Inside the motor case of a concrete mixer, loose cables run in front of a belt and its 180 mm pulley, and a partition must keep them apart. Seen from the front, with the pulley's axis as origin, three M4 standoffs end in one plane at (−86, −62), (86, −62) and (0, 118) mm. The pulley's bolt head turns 3 mm behind that plane. A motor 115 mm across passes through it at (0, −140) and can shift 5 mm up or down to tension the belt. The case is 208 mm wide inside, with a round top centred 44 mm above the axis. A clip for a 7 mm cable shares the left standoff's screw. Warm, damp air moves through the case; 4,000 partitions a year.

This is a barrier and carries nothing but a cable clip and a rubber lip, so thin flat sheet is enough. Galvanised DX51D, 0.91 mm thick, needs no paint in damp air. It is laser cut without a bend, and the edges are brushed for the sake of the cables.

The outline follows the case 3 mm inside its wall: 202 mm wide, with a round top of 101 mm radius. That closes the way round the edge to a 7 mm cable, yet the cover still lifts off.

The sheet ends 100 mm below the axis, where the motor takes over as a barrier. A 64 mm radius is cut out round the motor. Its centre sits 2 mm higher than the motor's, and about 3.5 mm is left above the motor at the top of its travel. At mid travel it is already 8.5 mm and at the bottom 13.5 mm, so past the bare edge a loose 7 mm cable could reach the turning pulley. No fixed edge can prevent that, since the motor shifts by 10 mm in all. So a lip of 3 mm EPDM rubber, which stands warmth and damp, is riveted to the sheet's front round the cut-out. It reaches 15 mm into it, 1.5 mm more than the widest gap, and lies against the motor at every setting. At half that thickness it would be only an eighth as stiff, and a cable could push it aside. It is turned to the front as the sheet goes on, away from the pulley. Four 3.3 mm holes, about 7 mm from the cut-out's edge, take 3.2 mm blind rivets, whose wide heads lie in front, on the rubber. Three 4.5 mm holes take the M4 screws.

The part in OpenSCAD (millimetres):

```openscad
// Belt shield. A partition that keeps the cables off pulley and belt.

$fn = 96;

SHIELD_T = 0.91;
M4_HOLE = 4.5;
CASE_W = 120;
CASE_TOP = 164;
SHIELD_INSET = 19;
SHIELD_FOOT = -100;
SHIELD_R = 64;  // its lower edge is cut round the motor
SHIELD_Y = -138;
SHIELD_FILLET = 6;
STANDOFFS = [[-86, -62], [86, -62], [0, 118]];
RIVET_HOLE = 3.3;
RIVETS = [[-50, -88], [-18, -69], [18, -69], [50, -88]];  // for the rubber lip that closes the gap to the motor

// The case's outline above the shield's foot, so far inside the case's rim, which is 240 mm wide.
module arch(inset) {
    half = CASE_W - inset;
    middle = CASE_TOP - CASE_W;
    translate([-half, SHIELD_FOOT]) square([2 * half, middle - SHIELD_FOOT]);
    translate([0, middle]) circle(r = half, $fn = 360);
}

module motor() {
    translate([0, SHIELD_Y]) circle(r = SHIELD_R, $fn = 360);
}

module holes(points, d) {
    for (p = points) translate(p) circle(d = d);
}

module shield() {
    linear_extrude(SHIELD_T)
        difference() {
            // rounds the four corners along the foot
            offset(r = SHIELD_FILLET) offset(delta = -SHIELD_FILLET)
                difference() {
                    arch(SHIELD_INSET);
                    motor();
                }
            holes(STANDOFFS, M4_HOLE);
            holes(RIVETS, RIVET_HOLE);
        }
}

shield();
```
